The instep strap of an exoskeleton's foot is drawn through a welded wire ring and folded back. This part ties that ring to an upright of webbing beside the shoe, 50 mm wide and 2 mm thick. The ring is made for 50 mm webbing from 4 mm wire, and its lower bar lies 26 mm up the strap's line from the start of the seam; that line leans forward by 32 degrees. When the ankle drive peaks, the ring pulls with at most 511 N. The ring must swing freely yet never come off, and nothing hard may touch the shoe. Forty are used a year.

Nothing hard may touch the shoe, so the ring hangs in a fold of webbing. The ring is welded shut: the tab goes round its bar first and is then sewn, which makes the ring captive.

The webbing is 50 mm wide, as the ring is made for, and 1.5 mm thick. At 511 N a single layer sees 511 / (50 x 1.5) = 7 MPa. It turns round the 4 mm bar with a mean radius of 2.75 mm, so it lies on the wire and the ring can still swing.

Behind the bar the short leaf closes on the long one and is sewn to it, ending 25 mm from the bar. The long leaf reaches 26 mm, to the start of the seam on the upright. About 60 mm of webbing is cut for each tab. The ends, with their corners, are cut with a hot knife: the melted edge keeps polyester or nylon webbing from fraying. The corners' 4 mm radius keeps them from catching and peeling up.

The part in OpenSCAD (millimetres):

```openscad
/*
Instep ring tab. The origin is in the middle of the ring's lower bar, so the seam on the upright starts at y = -26; y runs up the strap's line, x toward the shoe and z along the bar.
*/

$fn = 96;

STRAP_T = 1.5;
SEAM_L = 25;
INSTEP_W = 50;
INSTEP_RING = [4, 26];  // wire, and where the lower bar lies along the strap

INSTEP_WRAP = (INSTEP_RING[0] + STRAP_T) / 2;
thickness = STRAP_T;
width = INSTEP_W;
corner = 4;
eps = 0.005;  // less than half the gap between the sewn layers

// The strap turns left round the bar, then right at the bend, to lie against itself.
layer = thickness + 0.02;
start = [INSTEP_WRAP, -INSTEP_RING[1]];
bar = [0, 0];
bend = [-layer, -3 * INSTEP_WRAP];
tip = [INSTEP_WRAP - layer, -SEAM_L];

// Heading of the straight run between the two turns
slant = 360 + atan2(bend[1], bend[0]) + asin(2 * INSTEP_WRAP / norm(bend));

// Points of a turn from one heading to another; a positive radius turns left.
function turn(centre, radius, from, to, side, steps = 48) = [
    for (i = [0:steps])
        let (heading = from + (to - from) * i / steps)
        centre + (side - radius) * [-sin(heading), cos(heading)]
];

// One face of the strap, at a distance to the left of its middle
function face_line(side) = concat(
    [start - [side, 0]],
    turn(bar, INSTEP_WRAP, 90, slant, side),
    turn(bend, -INSTEP_WRAP, slant, 270, side),
    [tip + [side, 0]]
);

// The section of the strap
module band_section() {
    right = face_line(-thickness / 2);
    left = face_line(thickness / 2);
    polygon(concat(right, [for (i = [len(left) - 1:-1:0]) left[i]]));
}

// Rounds the two corners of a band's end.
module corner_cutters(end) {
    for (side = [0, 1])
        mirror([0, 0, side])
            translate([end[0], end[1], -width / 2])
                rotate([90, 0, 90])
                    linear_extrude(height = thickness + 2 * eps, center = true)
                        difference() {
                            translate([-eps, -eps])
                                square(corner + eps);
                            translate([corner, corner])
                                circle(r = corner);
                        }
}

difference() {
    linear_extrude(height = width, center = true)
        band_section();
    corner_cutters(start);
    corner_cutters(tip);
}
```
